Where a removable arm meets a drone's body, a collar on the arm must close the fairing's end and press a seal against the hull. The arm's spar is 49.46 mm in diameter up to a shoulder 324 mm from the rotor centre, where the fairing starts. The hull's wall is at 312 mm, measured at the seam 20 mm below the spar's axis, and leans back 1.2 degrees above and below it. The fairing is 151 mm wide there, and reaches 38 mm above and 60 mm below the axis. The seal is a foam ring, 64 mm outside and 6 thick, to be squeezed to about 4.2. It is used in rain and dust; 150 a year.

I make the collar 11.2 mm thick, which leaves 0.8 mm to the hull, so the parts don't touch before the foam is squeezed. Its outline is the fairing's. A 49.6 mm bore slides over the spar to the shoulder, and the collar is bonded there. Sintered at that size, not every collar would go on: the bore has 0.14 mm of play, and sintering scatters it by about 0.3 either way. So I draw the bore at 49.2 mm, and it is machined to 49.6 (+0.1/0) after sintering. Even the widest comes out at 49.5, which leaves something to cut.

The foam needs more room than the gap gives, so it sits in a 65 mm recess. The recess's floor leans 1.2 degrees like the hull's wall above the seam; the foam is squeezed from 6 to 4.2 mm there, and to 4.7 at its lowest point, where the wall leans the other way. From the fairing's side I hollow the piece to a 2 mm rim, a 1.6 mm floor and a hub round the spar. Behind the tilted seat the floor is raised, and is 2.7 mm thick at the top and 1.3 at the bottom. The tilted seat and odd outline cost nothing extra in sintered PA12, and it prints flat.

The model, in CadQuery:

```python
"""Root band. Its gasket's seat leans as the hull's wall does above the seam.

Drawn lying: the origin is on the spar's axis, in the face toward the hull, 312.8 from the rotor centre. z points outward along the arm, and y up.
"""

import math
import cadquery as cq

SEAM_Z = -20
DRAFT = 1.2
STUB_END, ROOT_X = 312, 324  # the grey band lies between
ROOT, ROOT_RADII = (52, -60, 80, 46, 38), (22, 24, 22)
SOCKET_BORE = 49.5
SPAR_D = 50
BOND = 0.1
BORE_STOCK = 0.4  # the bore is sintered so much smaller, and then machined to 49.6 (+0.1/0)
ROOT_GASKET, ROOT_GAP, ROOT_RECESS = (SOCKET_BORE, 64, 6), 0.8, 3.4  # foam round the spar, sunk in the grey band: bore, outside, thickness
SLOPE = math.tan(math.radians(DRAFT))


def both_sides(half):
    """A section from the corners of one side, listed from the bottom up."""
    return [*half, *((-u, v) for u, v in reversed(half))]


def crowned(sizes, radius, level):
    """A flank's sizes with its chine's height put in, such that the rounded chine is widest at level."""
    low_y, low_z, y, top_y, top_z = sizes
    z = level
    for _ in range(6):
        above, below = math.atan2(y - top_y, top_z - z), math.atan2(y - low_y, z - low_z)
        z = level + radius * math.sin((above - below) / 2) / math.cos((above + below) / 2)
    return low_y, low_z, y, z, top_y, top_z


BAND_T, BAND_RIM, BAND_FLOOR = ROOT_X - STUB_END - ROOT_GAP, 2, 1.6

sizes = crowned(ROOT, ROOT_RADII[1], SEAM_Z)
band = (
    cq.Workplane("XY")
    .polyline(both_sides(list(zip(sizes[0::2], sizes[1::2]))))
    .close()
    .extrude(BAND_T)
    .edges("|Z").edges("<X or >X").fillet(ROOT_RADII[1])
    .edges("|Z").edges("<Y").fillet(ROOT_RADII[0])
    .edges("|Z").edges(">Y").fillet(ROOT_RADII[2])
)

# pocket, with a collar round the spar and a boss over the gasket
band = (
    band.faces(">Z").wires().toPending()
    .offset2D(-BAND_RIM)
    .cutBlind(BAND_FLOOR - BAND_T)
    .union(cq.Workplane("XY").circle(SPAR_D / 2 + BAND_RIM + 0.5).extrude(BAND_T))
    .union(cq.Workplane("XY").circle(ROOT_GASKET[1] / 2 + 2.5).extrude(ROOT_RECESS + BAND_FLOOR))
)

gasket_seat = (
    cq.Workplane("XY")
    .circle((ROOT_GASKET[1] + 1) / 2)
    .extrude(-ROOT_GASKET[2])
    .rotate((0, 0, 0), (1, 0, 0), -DRAFT)
    .translate((0, 0, ROOT_RECESS + SEAM_Z * SLOPE))
)

result = (
    band.cut(gasket_seat)
    .faces("<Z").workplane(origin=(0, 0, 0))
    .hole(SOCKET_BORE + BOND - BORE_STOCK)
)
```
